- Purpose: the outer upright between a walking robot's foot and its ankle pivot.
- All positions are from the pivot axis, along the foot (x) and downward.
- Pivot: a steel pin with a 12.04 mm seat, 9 mm long, to be pressed in; its collar rests on the inner face.
- Foot base: a flat side face, 64 long (x ±32), from 81 to 91 down.
- In that face, 86 down: M5 threads at x = −16, 0 and +16, and two 5 mm dowels at x = ±27 that stand out 9 mm.
- An opposite upright carries a second pivot, and the two must stay in line.
- Load at the pivot: up to 2.3 kN in the plane of the upright, up or down, at up to 45° from the vertical.
- Hands touch it; dry rooms.
- Quantity: two a year.

The load runs in one plane from an eye to a straight foot, so a flat plate does the job. It is milled from 7075, 9 mm thick, which matches the pin's seat and the dowels' length.

The eye has a radius of 18 mm, which leaves 12 mm of metal round the pressed pin. From there the flanks spread to the base's full 64 mm. A tapered window lightens the middle and leaves two legs about 11.5 mm wide. Loaded straight, they carry 2,300 / (2 × 11.5 × 9) = 11 MPa; at 45° each also bends, by about 813 N × 23.5 mm / 196 mm³ = 97 MPa, with its broken edges counted.

The dowels keep the pivots in line, and the screws only clamp. One dowel has a round 5 mm hole. The other has a slot 5.02 mm wide, 1 mm longer than that and pointing at the first, so small errors in their spacing can't stop the cheek from going on.

Hands touch the plate, and plain milled edges could cut them. So the outline's and the window's edges are broken by 0.5 mm on both faces, and so are the two square corners at the bottom. The holes are only deburred: pin, screws and dowels fill them, and the pin keeps its whole seat.

CAD program (FreeCAD, mm):

```python
"""Foot cheek. The outer one; the pivot's axis is at x = y = 0, y points up, and z = 0 is its inner face."""

import math
import FreeCAD as App
import Part
from FreeCAD import Vector

FITTED = 0.02  # the slot's clearance over its dowel, across its width
CLEAR = {3: 3.4, 4: 4.5, 5: 5.5, 6: 6.6, 8: 9}
DOWEL_SLOT = 1  # the second dowel of a pair stands in a slot that points at the first, and is so much longer than wide
PIVOT = (12, 14, 9)
CHEEK_T = 9
CHEEK_R = 18
EDGE_BREAK = 0.5  # on the edges that hands touch
BASE_TOP, BASE_T, BASE_L = -81, 10, 64
BASE_LOW = BASE_TOP - BASE_T
CHEEK_SCREWS = [(x, BASE_TOP - BASE_T / 2) for x in (-16, 0, 16)]
CHEEK_DOWEL, CHEEK_DOWELS = (5, 18), [(x, BASE_TOP - BASE_T / 2) for x in (-27, 27)]  # they keep the two pivots in line, and take the torque


def polar(r, angle):
    return r * math.cos(math.radians(angle)), r * math.sin(math.radians(angle))


def tangent(corner, x, r, side):
    """Where a line from a corner touches the circle of radius r round (x, 0)."""
    u, v = corner[0] - x, corner[1]
    across_x, across_y = polar(r, math.degrees(math.atan2(v, u) + side * math.acos(r / math.hypot(u, v))))
    return x + across_x, across_y


def rounded_prism(corners, radius):
    """A polygon with all its corners rounded, as thick as the cheek."""
    points = [Vector(x, y, 0) for x, y in corners]
    prism = Part.Face(Part.makePolygon(points + points[:1])).extrude(Vector(0, 0, CHEEK_T))
    return prism.makeFillet(radius, [e for e in prism.Edges if e.BoundBox.ZLength > CHEEK_T / 2])


def hole(x, y, d):
    return Part.makeCylinder(d / 2, CHEEK_T, Vector(x, y, 0))


def hole_and_slot(pair, d):
    """For two dowels that stand side by side along x."""
    x, y = pair[1]
    r = (d + FITTED) / 2
    left, right = x - DOWEL_SLOT / 2, x + DOWEL_SLOT / 2
    slot = Part.Wire([
        Part.LineSegment(Vector(left, y - r, 0), Vector(right, y - r, 0)).toShape(),
        Part.Arc(Vector(right, y - r, 0), Vector(right + r, y, 0), Vector(right, y + r, 0)).toShape(),
        Part.LineSegment(Vector(right, y + r, 0), Vector(left, y + r, 0)).toShape(),
        Part.Arc(Vector(left, y + r, 0), Vector(left - r, y, 0), Vector(left, y - r, 0)).toShape(),
    ])
    return [hole(*pair[0], d), Part.Face(slot).extrude(Vector(0, 0, CHEEK_T))]


def cheek_holes(screws):
    holes = [hole(0, 0, PIVOT[0])]
    holes += [hole(x, y, CLEAR[5]) for x, y in screws]
    return holes + hole_and_slot(CHEEK_DOWELS, CHEEK_DOWEL[0])


shoulder = tangent((BASE_L / 2, BASE_TOP), 0, CHEEK_R, 1)  # no kink, so the chamfer runs on round the eye
right_shoulder = Vector(shoulder[0], shoulder[1], 0)
left_shoulder = Vector(-shoulder[0], shoulder[1], 0)
eye = Part.Arc(right_shoulder, Vector(0, CHEEK_R, 0), left_shoulder).toShape()
sides = Part.makePolygon([
    left_shoulder,
    Vector(-BASE_L / 2, BASE_TOP, 0),
    Vector(-BASE_L / 2, BASE_LOW, 0),
    Vector(BASE_L / 2, BASE_LOW, 0),
    Vector(BASE_L / 2, BASE_TOP, 0),
    right_shoulder,
])
cheek = Part.Face(Part.Wire([eye] + sides.Edges)).extrude(Vector(0, 0, CHEEK_T))
cheek = cheek.cut(rounded_prism([(-11, -25), (-19, -72), (19, -72), (11, -25)], 5))

rims = [e for e in cheek.Edges if abs(e.CenterOfMass.z - CHEEK_T / 2) > CHEEK_T / 4]
corners = [e for e in cheek.Edges
           if e.BoundBox.ZLength > CHEEK_T / 2 and e.CenterOfMass.y < BASE_LOW + 0.01]  # the two square ones at the bottom
cheek = cheek.makeChamfer(EDGE_BREAK, rims + corners)

cheek = cheek.cut(cheek_holes(CHEEK_SCREWS))  # cut last, so they keep their full depth

result = cheek
Part.show(result)
```
